Under a furnace chamber at 250 °C lie relays and terminals that must stay cool. A removable cover is needed between them. For service it comes out through a hatch in the case's rear wall.

Datum: middle of the case floor's top face, y to the rear.

- Two ledges carry it, at z = 165, from x = ±187 outward, y = ±112.
- Fixing faces at y = 115 on both ledges' ends, with M4 nuts at x = ±197, z = 154.
- Hatch: 420 mm wide, from z = 22 to 198.
- Electrics below reach z = 118, but at the front the furnace controller reaches z = 153.8, from x = -182 to -90 and back to y = -93. Probe heads above reach down to z = 184.
- It slides in and out along y, guided, with only two screws to undo from the hatch.
- Forty a year.

The cover only carries itself, so thin sheet will do: 1 mm galvanised steel. Its bright zinc reflects much of the radiated heat and needs no paint that could burn. It's cut by laser and folded twice.

Width is a matter of two limits. The hatch is 420 mm wide and the ledges start 374 mm apart. At 414 mm the sheet passes the hatch with 3 mm a side and lies 20 mm on each ledge.

The rear edge folds down 20 mm and meets the fixing faces. Its two 4.5 mm holes face the hatch, where a screwdriver reaches them. At the front a 10 mm lip hangs down between the ledges. It is 372 mm wide, so it has 1 mm a side and keeps the sheet straight as it slides. The lip ends at z = 155, well over the relays but only 1.2 mm over the controller, which it passes as it slides. Errors in folds and cut-outs can use that up, so the lip must be shortened to 7 mm before the cover is made. It then clears the controller by 4.2 mm and still hangs between the ledges.

The model, in CadQuery:

```python
"""Heat shield. It lies on its legs' ledges, and slides out through the hatch to lay thermocouples and terminals open."""

import cadquery as cq

CLEAR = {3: 3.4, 4: 4.5, 5: 5.5, 6: 6.6}
LINER_T = 1
SERVICE_HOLE = (420, 176)
SHIELD_L = 490
SHIELD_W = 230
SHIELD_H = 165
SHIELD_SLIDE = SERVICE_HOLE[0] - 6
SHIELD_LEDGE = 58
SHIELD_RIM = 20
SHIELD_LIP = 10
SHIELD_EAR_X, SHIELD_EAR_Z = 197, SHIELD_H - 11


def folded(line, bend, length):
    """Sheet with one fold, centred along X, with an inside radius of one thickness.

    The bend gives the inner and the outer corner of the fold.
    """
    inner, outer = bend
    return (
        cq.Workplane("YZ")
        .polyline(line)
        .close()
        .extrude(length / 2, both=True)
        .edges(cq.selectors.NearestToPointSelector((0, *inner)))
        .fillet(LINER_T)
        .edges(cq.selectors.NearestToPointSelector((0, *outer)))
        .fillet(2 * LINER_T)
    )


y = SHIELD_W / 2
top = SHIELD_H + LINER_T

plate = folded(
    [
        (3 * LINER_T - y, SHIELD_H),
        (y, SHIELD_H),
        (y, SHIELD_H - SHIELD_RIM),
        (y + LINER_T, SHIELD_H - SHIELD_RIM),
        (y + LINER_T, top),
        (3 * LINER_T - y, top),
    ],
    [(y, SHIELD_H), (y + LINER_T, top)],
    SHIELD_SLIDE,
)

# this lip guides it between the ledges
lip = folded(
    [
        (-y, SHIELD_H - SHIELD_LIP),
        (-y, SHIELD_H),
        (0, SHIELD_H),
        (0, top),
        (-y - LINER_T, top),
        (-y - LINER_T, SHIELD_H - SHIELD_LIP),
    ],
    [(-y, SHIELD_H), (-y - LINER_T, top)],
    SHIELD_L - 2 * (SHIELD_LEDGE + 1),
)

ear_holes = (
    cq.Workplane("XZ", origin=(0, y, 0))
    .pushPoints([(-SHIELD_EAR_X, SHIELD_EAR_Z), (SHIELD_EAR_X, SHIELD_EAR_Z)])
    .circle(CLEAR[4] / 2)
    .extrude(-LINER_T)
)

result = plate.union(lip).cut(ear_holes)
```
